The sealed motor housing of a pool robot is open at the bottom and needs a lid that holds 0.5 bar of outside water and carries the electronics. Datum: the joint face at its middle, Z up, X lengthwise.

The housing's flange is 296 × 126 mm, with cored screw holes at Y = ±58 for X = ±24, ±72 and ±120, and at X = ±143, Y = ±39. A 4 mm rubber cord runs between, on a loop of about 269 × 99 mm, and needs 1 mm of squeeze.

Inside, the pump motor reaches down to Z = -4 at the middle. A circuit board, 84 × 78 mm, centred at X = -82, rests at Z = -8 on four points at ±37 and ±34 mm. A 46 × 36 × 20 mm desiccant packet lies at X = 73, under a drive motor whose underside is at Z = 20. Below, a screen's upper face is at Z = -19.6, screwed on at X = ±28. 15,000 a year.

Outside pressure pushes the lid shut with about 1.3 kN, so the sixteen screws have one job: squeezing the cord evenly.

The middle is a pan 15 mm deep. Its floor lies 8 mm under the pump motor and leaves height for the board. It is 3 mm thick and spans 86 mm, so 0.5 bar gives about 0.05 × 86² / (2 × 3²) = 21 MPa, which moulded glass-filled polypropylene carries.

A groove 5.2 mm wide and 3 mm deep squeezes the 4 mm cord by 1 mm. The flange is only 4 mm thick, so a bead under the groove restores 2.6 mm of material there. Twenty-eight short ribs tie flange, bead and pan together, so the flange doesn't bow between screws, which stand 48 mm apart on the long sides and 78 mm on the ends.

Posts hold the board and the screen. Four low ribs form a pen for the desiccant.

The model, in build123d:

```python
"""Box lid. The joint face lies at Z = 106 here, with its middle on the Z axis."""

import math
from build123d import *

DRAFT = 0.012                 # least slope of a moulded face, 0.7 degrees; only the groove's walls are straight
PILOT = {2.9: 2.3, 3.5: 2.7, 4.2: 3.3}       # cored holes for thread-forming screws
CLEAR = {2.9: 3.2, 3.5: 3.9, 4.2: 4.6}
FRAME_WAIST = 106
BOX_HALF = (134, 49)
BOX_WALL = 3
FLANGE_HALF = (148, 63)
LID_T = 4
PAN_Z = 91
GROOVE = 3
GROOVE_W = 5.2
LID_PITCH, LID_SCREW_Y, END_SCREW = 48, 58, (143, 39)
BOARD_AT = (-82, 0, 98)
BOARD_HOLES = [(x, y) for x in (-37, 37) for y in (-34, 34)]
SCREEN_Z, SCREEN_SCREW_X, DESICCANT_X = 84, 28, 73


def both(u, v):
    return [(u, v), (-u, v)]


def four(u, v):
    return [(u, v), (-u, v), (-u, -v), (u, -v)]


def oblong(half_u, half_v, r):
    return [(u, v, r) for u, v in four(half_u, half_v)]


def outline(corners, inset=0.0):
    """A face through corners (u, v, radius), counter-clockwise, moved inward by inset."""
    points, bends = [Vector(c[0], c[1]) for c in corners], []
    for k, here in enumerate(points):
        before, after = (here - points[k - 1]).normalized(), (points[(k + 1) % len(points)] - here).normalized()
        turn = math.atan2(before.cross(after).Z, before.dot(after))
        here = here + Vector(0, 0, 1).cross(before + after) * (inset / (1 + before.dot(after)))
        r = max(corners[k][2] - math.copysign(1, turn) * inset, 0.4) if len(corners[k]) > 2 and corners[k][2] else 0
        reach = r * math.tan(abs(turn) / 2)
        bends.append((here - before * reach, before, here + after * reach, r))
    edges = []
    for k, (start, way, end, r) in enumerate(bends):
        edges.append(Edge.make_line(bends[k - 1][2], start))
        if r:
            edges.append(Edge.make_tangent_arc(start, way, end))
    return Face(Wire(edges))


def levels(corners, *steps, plane=Plane.XY):
    """Sections for a drafted loft: the outline at each (height, inset)."""
    return [plane.offset(height) * outline(corners, inset) for height, inset in steps]


def profile(*points, plane=Plane.XZ):
    """A section through points (r, z). A pair of points is an arc through the first to the second."""
    edges, here = [], points[0]
    for step in (*points[1:], points[0]):
        if isinstance(step[0], tuple):
            edges.append(Edge.make_three_point_arc(here, *step))
            here = step[1]
        elif step != here:
            edges.append(Edge.make_line(here, step))
            here = step
    return plane * Face(Wire(edges))


def post(d, z0, z1, draft=DRAFT):
    """A round boss or cored hole, d across at z0, that narrows toward z1."""
    tip = d / 2 - abs(z1 - z0) * draft
    return Solid.revolve(profile((0, z0), (d / 2, z0), (tip, z1), (0, z1)), 360, Axis.Z)


def pilot(screw, mouth, floor):
    """The cored hole for a thread-forming screw, with its lead-in."""
    r, lead = PILOT[screw] / 2, math.copysign(0.6, floor - mouth)
    tip = r - abs(floor - mouth) * DRAFT
    return Solid.revolve(profile((0, mouth), (r + 0.5, mouth), (r, mouth + lead), (tip, floor), (0, floor)), 360, Axis.Z)


def rib(x, y, z0, z1):
    """A drafted rib over the ranges x and y, rooted at z0."""
    (x0, x1), (y0, y1) = sorted(x), sorted(y)
    faces = levels([(x0, y0), (x1, y0), (x1, y1), (x0, y1)], (z0, 0), (z1, abs(z1 - z0) * DRAFT))
    return Solid.make_loft([f.outer_wire() for f in faces], ruled=True)


LID_SCREWS = [spot for k in range(3) for spot in four((k + 0.5) * LID_PITCH, LID_SCREW_Y)] + four(*END_SCREW)
LID_RIBS = [s * (k + 0.5) * LID_PITCH / 3 for k in (0, 2, 3, 5, 6) for s in (1, -1)]    # two between each pair of screws
LID_Z = FRAME_WAIST - LID_T
GASKET_LINE = oblong(BOX_HALF[0] + 0.6, BOX_HALF[1] + 0.6, 10)
PAN = oblong(BOX_HALF[0] - 3, BOX_HALF[1] - 3, 6)

floor = PAN_Z + BOX_WALL
with BuildPart() as part:
    loft(levels(oblong(*FLANGE_HALF, 8), (FRAME_WAIST, 0), (LID_Z, 0.05)), ruled=True)
    loft(levels(PAN, (LID_Z + 1, -0.5), (PAN_Z + 1.5, 0), (PAN_Z, 1.2)), ruled=True)
    # a bead under the gasket's groove, and ribs that carry the screws' pull to it
    loft(levels(GASKET_LINE, (LID_Z + 1, -4.8), (FRAME_WAIST - GROOVE - 2.6, -4.7)), ruled=True)
    add([rib((x - 1, x + 1), (s * 45, s * 61.5), LID_Z + 1, floor) for x in LID_RIBS for s in (1, -1)])
    add([rib((s * 130, s * 146.5), (y - 1, y + 1), LID_Z + 1, floor) for y in (-32, -11, 11, 32) for s in (1, -1)])
    loft(levels(PAN, (FRAME_WAIST + 1, BOX_WALL - 0.6), (floor, BOX_WALL)), ruled=True, mode=Mode.SUBTRACT)
    groove = outline(GASKET_LINE, -GROOVE_W / 2) - outline(GASKET_LINE, GROOVE_W / 2)
    extrude(Pos(0, 0, FRAME_WAIST - GROOVE) * groove, GROOVE, dir=(0, 0, 1), mode=Mode.SUBTRACT)
    with Locations(*LID_SCREWS):
        add(post(CLEAR[3.5], LID_Z - 1, FRAME_WAIST + 1), mode=Mode.SUBTRACT)
    with Locations(BOARD_AT[:2]), Locations(*BOARD_HOLES):
        add(post(6.4, floor - 1, BOARD_AT[2]))
        add(post(6.4, floor - 1, PAN_Z - 4))
        add(pilot(2.9, BOARD_AT[2], PAN_Z - 2), mode=Mode.SUBTRACT)
    with Locations(*both(SCREEN_SCREW_X, 0)):
        add(post(7.4, floor - 1, floor + 6.5))
        add(post(7.4, floor - 1, SCREEN_Z + 2.4))
        add(pilot(3.5, SCREEN_Z + 2.4, floor + 4.5), mode=Mode.SUBTRACT)
    # a pen for the desiccant, which the motor above keeps in
    add([rib((x - 1, x + 1), (-12, 12), floor - 1, floor + 15) for x in (DESICCANT_X - 24.5, DESICCANT_X + 24.5)])
    add([rib((DESICCANT_X - 13, DESICCANT_X + 13), (y - 1, y + 1), floor - 1, floor + 15) for y in (-19.5, 19.5)])

result = part.part
```
